A heated bench shaker needs a top cover, 1,500 a year, for a base 196 mm wide that runs from y −138 to 145 and ends at z 35, or z 41 over 142 mm in front (bench z 0), while a 1.3 mm lip, 1.7 mm in from the outer face, rises to z 38; hollow posts on the base meet the cover at x ±82, at z 77 for y −100 and z 103 for y 122, each with a 3.5 mm tapping screw that stands 13 mm out of its top. A stage swirls through its roof on a 2 mm circle about y 46: the neck reaches x −59 to 65.5 and y 4 to 90 at mid-orbit, and round it hangs a hollow skirt, 146 × 100 mm inside, with a 156 × 125 mm flange whose underside is at z 123. Spills of 10 ml run off that flange and must stay out of the case, which also needs air, a 42° face through y −94, z 103 for a 187 × 102 mm keypad with a display behind it, and access to mains fittings behind at x ±42, z 37 to 73.

The cover has to let a moving stage through its roof and still keep a spill off the electronics. I mould it in flame-retardant ABS, since 1,500 a year pay for the tool, with a 3 mm wall and 1° of draft.

The opening is 137 × 92 mm. That leaves at least 3 mm round the neck at mid-orbit and 2 mm as it swirls. A kerb round the opening rises to z 127, inside the skirt, so liquid off the flange lands outside it, in a tray with its floor at z 121. Up to the flange's underside the tray holds about 150 cm² × 2 mm = 30 ml. Its rear rim, at about z 125.7, is lower than the kerb, so any overflow runs outward.

The keypad lies in a shallow recess in the sloping face. Each side has 26 slanted vents about 4.4 mm wide, which cost one slide a side. The rear opening runs down to the seam, so the core forms it without a third slide.

CAD program (FreeCAD, mm):

```python
"""Housing."""

from math import cos, radians, sin, sqrt, asin, degrees, tan
import FreeCAD as App
import Part
from FreeCAD import Vector

HALF, FRONT, BACK, SEAM, WALL, DRAFT = 98, -138, 145, 35, 3, 1
BOWS, CORNERS = (12, 5), (20, 10)  # front, back
SLOPE, PANEL_Y, PANEL_Z = 42, -94, 103  # the key panel's angle and a point on it
CREST_Y, CREST_R, ROOF_FALL = -48.5, 44, 5.8
TRAY_HALF, TRAY_ENDS, TRAY_Z = 86, (-38, 132), 121
OPENING, OPENING_Y, KERB = (137, 92), 47, (1.3, 6)  # the kerb stands higher than the tray's rear rim
VENTS, VENT_PITCH, VENT, VENT_LEAN, VENT_ROWS = 13, 8.9, (32, 4.4), 14, [(-6.5, 104.5), (-15, 70)]
TONGUE, LIP = (142, 6), 3  # lip
REAR_WINDOW = (96, 74)  # width, top
POSTS = [(x, y, z) for x in (-82, 82) for y, z in ((-100, 77), (122, 103))]
WINDOW, WINDOW_Y = (83, 18), 15  # 20 x 2 characters
FILM, SPACER_FILM, KEY_BOARD, RECESS = 0.3, 0.5, 0.8, 0.5  # the layers with their adhesive, and the overlay's recess
KEY_SOCKET = (79, 22)
PANEL = App.Placement(Vector(0, PANEL_Y, PANEL_Z), App.Rotation(Vector(1, 0, 0), SLOPE))


def level(z):
    return App.Placement(Vector(0, 0, z), App.Rotation())


def ceiling(z):
    """Looks down from z; x is mirrored."""
    return App.Placement(Vector(0, 0, z), App.Rotation(Vector(0, 1, 0), 180))


def bowed(half, ends, bows, corners, inset=0):
    """An outline with straight sides and a bowed front and back.

    Outlines are counterclockwise lists of arcs: x, y, radius, start angle, end angle.
    """
    (front, back), (bow_f, bow_b) = ends, bows
    r_f, r_b = [(half ** 2 + bow ** 2) / (2 * bow) for bow in bows]
    c_f, c_b = corners
    y_f, y_b = front + r_f, back - r_b  # centres of the bows
    x_f, x_b = half - c_f, half - c_b  # centres of the corners
    corner_f = y_f - sqrt((r_f - c_f) ** 2 - x_f ** 2)
    corner_b = y_b + sqrt((r_b - c_b) ** 2 - x_b ** 2)
    a_f = degrees(asin(x_f / (r_f - c_f)))
    a_b = degrees(asin(x_b / (r_b - c_b)))
    arcs = [
        (-x_f, corner_f, c_f, 180, 270 - a_f),
        (0, y_f, r_f, 270 - a_f, 270 + a_f),
        (x_f, corner_f, c_f, 270 + a_f, 360),
        (x_b, corner_b, c_b, 0, 90 - a_b),
        (0, y_b, r_b, 90 - a_b, 90 + a_b),
        (-x_b, corner_b, c_b, 90 + a_b, 180),
    ]
    return [(x, y, r - inset, a, b) for x, y, r, a, b in arcs]


def outline_wire(outline, inset=0):
    """The arcs of an outline, with straight lines where they do not touch."""
    arcs = [Part.makeCircle(r - inset, Vector(x, y, 0), Vector(0, 0, 1), a, b) for x, y, r, a, b in outline]
    edges = []
    for arc, following in zip(arcs, arcs[1:] + arcs[:1]):
        edges.append(arc)
        start = arc.valueAt(arc.LastParameter)
        end = following.valueAt(following.FirstParameter)
        if start.distanceToPoint(end) > 1e-4:
            edges.append(Part.makeLine(start, end))
    return Part.Wire(edges)


def drafted(outline, plane, height, angle=DRAFT):
    top = outline_wire(outline, height * tan(radians(angle)))
    top.translate(Vector(0, 0, height))
    solid = Part.makeLoft([outline_wire(outline), top], True, True)
    solid.Placement = plane
    return solid


def rounded(size, r, at=(0, 0)):
    x, y = at
    dx, dy = size[0] / 2 - r, size[1] / 2 - r
    return [
        (x - dx, y - dy, r, 180, 270),
        (x + dx, y - dy, r, 270, 360),
        (x + dx, y + dy, r, 0, 90),
        (x - dx, y + dy, r, 90, 180),
    ]


def slot(length, width, at, turn):
    (x, y), r = at, width / 2
    dx, dy = (length / 2 - r) * cos(radians(turn)), (length / 2 - r) * sin(radians(turn))
    return [(x + dx, y + dy, r, turn - 90, turn + 90), (x - dx, y - dy, r, turn + 90, turn + 270)]


def peg(d, x, y, z0, z1, angle=DRAFT):
    """A round boss or core pin, d across at z1, that widens toward z0."""
    height = abs(z1 - z0)
    return Part.makeCone(d / 2 + height * tan(radians(angle)), d / 2, height,
                         Vector(x, y, z0), Vector(0, 0, 1 if z1 > z0 else -1))


def upper_rim(part):
    """The edges where the faces that look up meet the walls."""
    edges = [e for e in part.Edges if min(v.Z for v in e.Vertexes) > SEAM + 1]
    # the straight edges in the middle run across the top
    return [e for e in edges if not (isinstance(e.Curve, Part.Line) and abs(e.CenterOfMass.x) < 1)]


def plan(inset=0):
    return bowed(HALF, (FRONT, BACK), BOWS, CORNERS, inset)


def gate(width, height, angle, r, y, depth):
    """A trapezoid that stands on the seam, with round upper corners, from y toward the front."""
    top = width / 2 - height / tan(radians(angle))
    points = [(-width / 2, SEAM), (width / 2, SEAM), (top, SEAM + height), (-top, SEAM + height), (-width / 2, SEAM)]
    face = Part.Face(Part.makePolygon([Vector(x, y, z) for x, z in points]))
    solid = face.extrude(Vector(0, -depth, 0))
    corners = [e for e in solid.Edges
               if abs(e.CenterOfMass.y - (y - depth / 2)) < 0.01 and e.CenterOfMass.z > SEAM + 1]
    return solid.makeFillet(r, corners)


def tongue(gap=0):
    return gate(TONGUE[0] + 2 * gap, TONGUE[1] + gap, 70, 5, -100, 50)


def hull(inset):
    rise, fall = tan(radians(SLOPE)), tan(radians(ROOF_FALL))
    crest = PANEL_Z + (CREST_Y - PANEL_Y) * rise
    # the crest of the inset profile
    y = CREST_Y + inset * (1 / cos(radians(SLOPE)) - 1 / cos(radians(ROOF_FALL))) / (rise + fall)
    z = crest + (y - CREST_Y) * rise - inset / cos(radians(SLOPE))
    points = [(y - 100, 0), (y + 200, 0), (y + 200, z - 200 * fall), (y, z), (y - 100, z - 100 * rise), (y - 100, 0)]
    face = Part.Face(Part.makePolygon([Vector(-HALF - 1, a, b) for a, b in points]))
    profile = face.extrude(Vector(2 * (HALF + 1), 0, 0))
    profile = profile.makeFillet(CREST_R - inset, [e for e in profile.Edges if abs(e.CenterOfMass.z - z) < 0.01])
    part = drafted(plan(inset), level(SEAM), crest - SEAM).common(profile).Solids[0]
    return part.makeFillet(1 if inset else 2, upper_rim(part))


def tray(wall=0):
    return drafted(bowed(TRAY_HALF + 0.5, TRAY_ENDS, (0.5, 3), (18, 8), -wall), ceiling(TRAY_Z + 25), 25 + wall, 2)


def overlay_outline(inset=0):
    return bowed(93.5, (-54.5, 47.5), (13.5, 5.5), (15, 10), inset)


def key_board_outline(inset=0):
    return bowed(86, (-48, 37), (12, 1), (8, 6), inset)


def vents(side):
    plane = App.Placement(Vector(side * (HALF + 1), 0, 0),
                          App.Rotation(Vector(0, -side, 0), Vector(0, 0, 1), Vector(-side, 0, 0), "ZXY"))
    return [drafted(slot(VENT[0], VENT[1] + 0.2, (-side * (y + i * VENT_PITCH), z), 90 + side * VENT_LEAN), plane, 6.5, 2)
            for y, z in VENT_ROWS for i in range(VENTS)]


def housing_windows():
    """Openings for the stage, the display and the keypad's plug."""
    cuts = [drafted(rounded(OPENING, 8, (0, OPENING_Y)), ceiling(TRAY_Z + KERB[1]), KERB[1] + WALL, 0.5)]
    for (x, y), (w, h) in (((0, WINDOW_Y), (WINDOW[0] + 3, WINDOW[1] + 8)), (KEY_SOCKET, (12, 31))):
        at = PANEL.multVec(Vector(x, y, -WALL))
        cuts.append(drafted(rounded((w, h * cos(radians(SLOPE))), 1.5, (-x, at.y)), ceiling(at.z + 16), 32))
    return cuts


def housing_room():
    pocket = SPACER_FILM + KEY_BOARD
    room = hull(WALL).fuse(drafted(plan(WALL / 2), level(SEAM), LIP + 0.3)).removeSplitter()
    room = room.cut(tray(WALL))
    room = room.cut(drafted(key_board_outline(-3), under_panel(-WALL + 0.1), pocket + 0.1, 45))
    for x, y, z in POSTS:
        room = room.cut(peg(7.5, x, y, z + 22, z))
        room = room.fuse(peg(2.7, x, y, z, z + 14.5, 0.5))
    return room.removeSplitter()


def under_panel(z):
    """Looks into the case from the panel; x is mirrored."""
    return PANEL * ceiling(z)


def rear_window():
    return gate(REAR_WINDOW[0], REAR_WINDOW[1] - SEAM, 88, 4, BACK + 1, 8)


def make_housing():
    pocket = SPACER_FILM + KEY_BOARD
    housing = hull(0).cut([housing_room(), tray(), tongue(0.2), rear_window()])
    kerb = rounded([v + 2 * KERB[0] for v in OPENING], 8 + KERB[0], (0, OPENING_Y))
    housing = housing.fuse(drafted(kerb, level(TRAY_Z), KERB[1], 0.5)).removeSplitter()
    housing = housing.cut(drafted(overlay_outline(-0.2 - FILM - RECESS), under_panel(FILM), FILM + RECESS, 45))
    housing = housing.cut(drafted(key_board_outline(-0.2 - pocket), under_panel(-RECESS), pocket, 45))
    housing = housing.cut([*housing_windows(), *vents(1), *vents(-1)])
    return housing.removeSplitter()


result = make_housing()
Part.show(result)
```
